A quarter-turn latch needs something to hold it at each end of its turn. This part presses on the latch's cam from the side. The datum is the front edge and inner face of a fixed 1 mm steel flange. "Out" is away from the module's middle. Sizes are in mm.

- The flange has two 2.1 holes, 3.0 and 7.3 behind its front edge, at the same height. Its bend begins 10 behind that edge.
- The cam is 1.5 thick and lies 20.4 to 21.9 in front of the edge. Its axis is 2.7 inward of the flange's face and 1 above the holes.
- At either end of its turn the cam reaches 0.4 out from the face. Halfway it reaches 1.3 out. A washer lies against the cam's front and reaches 1.8 out.
- The case wall is 2.2 out. Another flange ends 5 below the holes, and the roof is 6.2 above them.
- Force on the cam: at least 8 N at rest and at most 18 N halfway.
- It must survive the latch's life without setting. 20,000 a year.

There is 31.9 mm of length between the flange's bend and the washer, but little width, which suits a flat leaf. I use hard 301 stainless strip, 0.5 mm thick and 9 mm wide, pierced, blanked and bent.

The leaf is 31.5 mm long and riveted through two 2.1 mm holes to the inner face of the flange. Just past the flange's edge it steps outward by 0.9 mm through two 25 degree bends. That puts its inner face 0.4 mm out, where the resting cam touches it. The bends have a 2 mm inside radius, four thicknesses, so that hard strip does not crack.

About 21 mm stands free, with a stiffness near 5.8 N/mm. The second bend is made 5.5 degrees further than it sits, which gives about 10 N at rest. The cam's 0.9 mm of lift brings this to about 15 N. Stress at the flange's edge is then 15 x 21 / 0.375 = 840 MPa, high but within hard strip. Pushed fully out, the leaf still clears the case wall by 0.4 mm.

CAD program (FreeCAD, mm):

```python
"""Detent spring, drawn as it sits against the resting cam. To be made with the second bend 5.5 degrees further.

x runs forward from the leaf's rear end, 9.8 behind the flange's front edge.
z runs outward from the leaf's inner face, 0.5 inward of the flange's inner face.
y = 0 is at the height of the holes.
"""

import math
import FreeCAD as App
import Part
from FreeCAD import Vector

LEAF_L = 31.5
LEAF_W = 9
LEAF_T = 0.5
LEAF_R = 2
JOG_AT = 10.7
JOG = 0.9
JOG_ANGLE = 25
LEAF_RIVETS, LEAF_HOLE = (2.5, 6.8), 2.1

top, mitre = JOG_AT + JOG / math.tan(math.radians(JOG_ANGLE)), LEAF_T * math.tan(math.radians(JOG_ANGLE / 2))

# corners (x, z, radius)
corners = [(0, 0, 0), (JOG_AT, 0, LEAF_R + LEAF_T), (top, JOG, LEAF_R), (LEAF_L, JOG, 0), (LEAF_L, JOG + LEAF_T, 0),
           (top - mitre, JOG + LEAF_T, LEAF_R + LEAF_T), (JOG_AT - mitre, LEAF_T, LEAF_R), (0, LEAF_T, 0)]

points = [Vector(x, -LEAF_W / 2, z) for x, z, r in corners]
leaf = Part.Face(Part.makePolygon(points + points[:1])).extrude(Vector(0, LEAF_W, 0))
for x, z, r in corners:
    if r:
        edge = min(leaf.Edges, key=lambda e: e.CenterOfMass.distanceToPoint(Vector(x, 0, z)))
        leaf = leaf.makeFillet(r, [edge])
leaf = leaf.makeFillet(LEAF_T, [e for e in leaf.Edges if abs(e.tangentAt(e.FirstParameter).z) > 0.999])

rivet_holes = [Part.makeCylinder(LEAF_HOLE / 2, LEAF_T, Vector(x, 0, 0)) for x in LEAF_RIVETS]

result = leaf.cut(rivet_holes)
Part.show(result)
```
